Needed once a year: the shaft of a roller that pulls balls into a robot and drives a belt from its middle.

Positions are in mm from the robot's middle plane, to the right.
- Two ball bearings with 12.7 hexagon bores; their outer faces are at ±245.4.
- Between them are wheels, a belt drum and loose sleeves, all with bores that pass a 12.7 hexagon.
- A toothed pulley, 16 wide with the same hexagon bore, sits outside the right bearing with 0.6 of play.
- At each end a 17 mm washer and a #10-32 screw, reaching 11.5 into the shaft, keep the parts on.
- Peak torque from the pulley: 3.7 N·m. Belt pull at the middle: up to 200 N when a ball jams, when a bow of 5 mm is acceptable.
- Up to 2,170 rpm. Parts must slide on and off by hand.

Every neighbour's bore passes a 12.7 mm hexagon, so a plain hexagon bar carries the torque without keys or flats. It runs from -246.0 to +262.0, 508 mm in all: 0.6 mm past the left bearing, and flush with the pulley on the right.

Bending governs. With 200 N in the middle of about 483 mm, the moment is 200 x 0.483 / 4 = 24 N·m. The section modulus is about 213 mm³, so the stress is 113 MPa. The bow is about 4 mm, inside the limit but not by much. Steel would bow a third as far and weigh almost three times as much. I choose 7075-T6, whose hardness also protects the corners that drive the hubs.

The bar is faced and its ends are chamfered, so that bearings and wheels start easily. Each end is drilled 15 mm deep and tapped #10-32 for 13 mm, which takes the screw's 11.5 mm. There are no grooves or shoulders to weaken it.

The model, in CadQuery:

```python
"""Roller shaft."""

from math import cos, radians
import cadquery as cq

INCH = 25.4
SHEET = 2.5
HEX = 12.7
SCREW_D = 4.83
TAP_DRILL = 4.05
BEARING_FLANGE = 1.6
SAWN_PLAY = 0.6
LEAD_IN = 0.5
END_THREAD = 15  # depth of the tapped holes in shaft ends
INNER_X = 9.5 * INCH
BEARING_OUT = INNER_X + SHEET + BEARING_FLANGE
DRIVE_PULLEY_W = 16
ROLLER_ENDS = (-BEARING_OUT - SAWN_PLAY, BEARING_OUT + SAWN_PLAY + DRIVE_PULLEY_W)


def turned(profile):
    """A body of revolution about Z from its (radius, z) corners."""
    return cq.Workplane("XZ").polyline(profile).close().revolve(360, (0, 0), (0, 1))


def tapped_ends(shaft, z0, z1):
    """A blind #10-32 hole in each end of a bar along Z."""
    core = TAP_DRILL / 2
    steps = [(0, 0), (SCREW_D / 2, 0), (SCREW_D / 2, END_THREAD - 2), (core, END_THREAD - 2), (core, END_THREAD), (0, END_THREAD + 0.6 * core)]
    for end, way in ((z0, 1), (z1, -1)):
        shaft = shaft.cut(turned([(r, end + way * depth) for r, depth in steps]))
    return shaft


def chamfered(d, z0, z1, c=LEAD_IN):
    return [(d / 2 - c, z0), (d / 2, z0 + c), (d / 2, z1 - c), (d / 2 - c, z1)]


def hex_shaft(across_flats, profile):
    z0, z1 = profile[0][1], profile[-1][1]
    return (
        cq.Workplane("XY", origin=(0, 0, z0))
        .polygon(6, across_flats / cos(radians(30)))
        .extrude(z1 - z0)
        .intersect(turned([(0, z0), *profile, (0, z1)]))
    )


def plain_profile(z0, z1):
    return chamfered(HEX / cos(radians(30)) + 0.2, z0, z1, LEAD_IN + 0.1)


def tapped_shaft(z0, z1):
    return tapped_ends(hex_shaft(HEX, plain_profile(z0, z1)), z0, z1)


result = tapped_shaft(*ROLLER_ENDS)
```
